Fingers must be kept from a pinion that drives a mixer drum. Origin: where the pinion's axis crosses the drum's; "up" is toward the drum's mouth. The pinion is 73 mm across and lies from 347 to 363 mm out. The drum's wall turns at 342 mm radius. Above, a skirt turning with the drum ends 14 mm up, at 391 mm radius. The guard also holds both ends of a fixed ring of box tube, which spans 349 to 384 mm radius, has its underside at height zero, and stops 7 degrees either side of the pinion's axis. The ring weighs 35 N. A 40 mm square arm, 400 to 440 mm out, comes from below to 28 mm under the axis and can carry the guard. Above the arm sits a round fitting 70 mm across. A fixed plate stands square to the pinion's axis 465 mm out, and reaches at least 118 mm from that axis all round. One per machine, 300 a year; mortar splashes about.

Three closed sides are wanted and the top must stay open for the mesh, so this is a trough folded from 3 mm S355 with two bends. Inside it is 85 mm wide, which leaves 6 mm each side of the pinion and lets the 70 mm fitting in. The floor is 6 mm below the teeth.

It starts 347 mm out, 5 mm clear of the drum's wall, and ends level with the arm's outer face at 440 mm. A 40.2 mm notch in the floor, open at the end, fits round the arm and gives a weld line there. This outer end stays open, and beside the arm there is room for a 20 mm finger, with the teeth 77 mm in. The fixed plate 25 mm beyond it is what keeps a hand from reaching straight in, so the machine must not run without that plate.

The side walls rise to 10 mm, 4 mm short of the turning skirt. Out to 384 mm they are cut down to height zero, so the fixed ring's ends rest partly on their edges and can be welded without a bracket.

Next to the drum, a plain straight end would not keep fingertips out. The drum is round, so the gap would grow to 8 mm at the side walls, and the teeth run 9 mm behind their outer faces; a slot of 6 to 8 mm calls for 20 mm (ISO 13857). Just above the side walls, the 7 mm gap between the fixed ring and the drum would be as near the teeth. So this end is cut to a 347 mm radius about the drum's axis, and has a 12 mm flange round the outside of the floor and both side walls, up to the ring's underside. That keeps 5 mm clear of the drum, and puts the way in 9 + 12 = 21 mm from the teeth. The flange is a U cut from the same sheet, bent to the same radius and welded on from the side away from the drum.

CAD program (OpenSCAD, mm):

```openscad
// Pinion guard. Boxes in the pinion, and carries both ends of the ring guard.

$fn = 96;
DRUM_FN = 720;  // for the large radii around the drum
eps = 0.01;

POST_W = 40;
YOKE_X = 420;
COLLAR_D = 50;
DRUM_T = 2;
WAIST_Z = 40;
BOTTOM_Z = -250;
BOWL = [[COLLAR_D / 2 + 0.2, BOTTOM_Z, 0], [245, BOTTOM_Z, 60], [340, -80, 150], [340, WAIST_Z, 0]];  // inside: r, z, corner radius
WAIST_R = BOWL[len(BOWL) - 1][0] + DRUM_T + 0.2;
MODULE = 5;
PINION_TEETH = 12;
SHIFT = 0.3;
RING_Z = MODULE * (PINION_TEETH / 2 + SHIFT);
RING_ROOT = RING_Z + 1.5 * MODULE;
RING_T = 10;
RING_BACK = RING_ROOT + RING_T;
GUARD = [[WAIST_R, RING_BACK, 0], [391, RING_BACK, 8], [391, 14, 0]];
HOOP = [35, 20, 2];
HOOP_R = 366.5;
HOOP_Z = 0;
PINION_GUARD_T = 3;

start = WAIST_R + 5;
end = YOKE_X + POST_W / 2;
side = 44;
top = GUARD[len(GUARD) - 1][1] - 4;
bend = 4;  // inside radius
outer = side + PINION_GUARD_T / 2;
inner = side - PINION_GUARD_T / 2;
flange = 12;  // keeps fingertips 21 mm from the teeth
rim = outer + flange;

// Bar along x, from -half to half in y and from -half to z_top in z, with its bottom edges rounded
module trough(half, z_top, r, length) {
    rotate([90, 0, 90])
        linear_extrude(length)
            hull() {
                for (y = [r - half, half - r])
                    translate([y, r - half]) circle(r);
                translate([-half, r - half]) square([2 * half, z_top + half - r]);
            }
}

// The channel's inside
module inside() {
    trough(inner, top + eps, bend, end + eps);
}

// The flange next to the drum, up to the hoop
module collar() {
    intersection() {
        trough(rim, HOOP_Z, bend + PINION_GUARD_T + flange, end);
        translate([0, 0, -rim - eps])
            cylinder(r = start + PINION_GUARD_T, h = 2 * (rim + eps), $fn = DRUM_FN);
    }
}

module guard() {
    difference() {
        union() {
            trough(outer, top, bend + PINION_GUARD_T, end);
            collar();
        }
        inside();

        // room for the drum
        translate([0, 0, -rim - eps])
            cylinder(r = start, h = 2 * (rim + eps), $fn = DRUM_FN);

        // Room for the hoop
        translate([HOOP_R + HOOP[0] / 2 - 80, -50, HOOP_Z])
            cube([80, 100, 30]);

        // Notch for the arm
        translate([YOKE_X, 0, -side])
            cube([POST_W + 0.2, POST_W + 0.2, 10], center = true);
    }
}

guard();
```
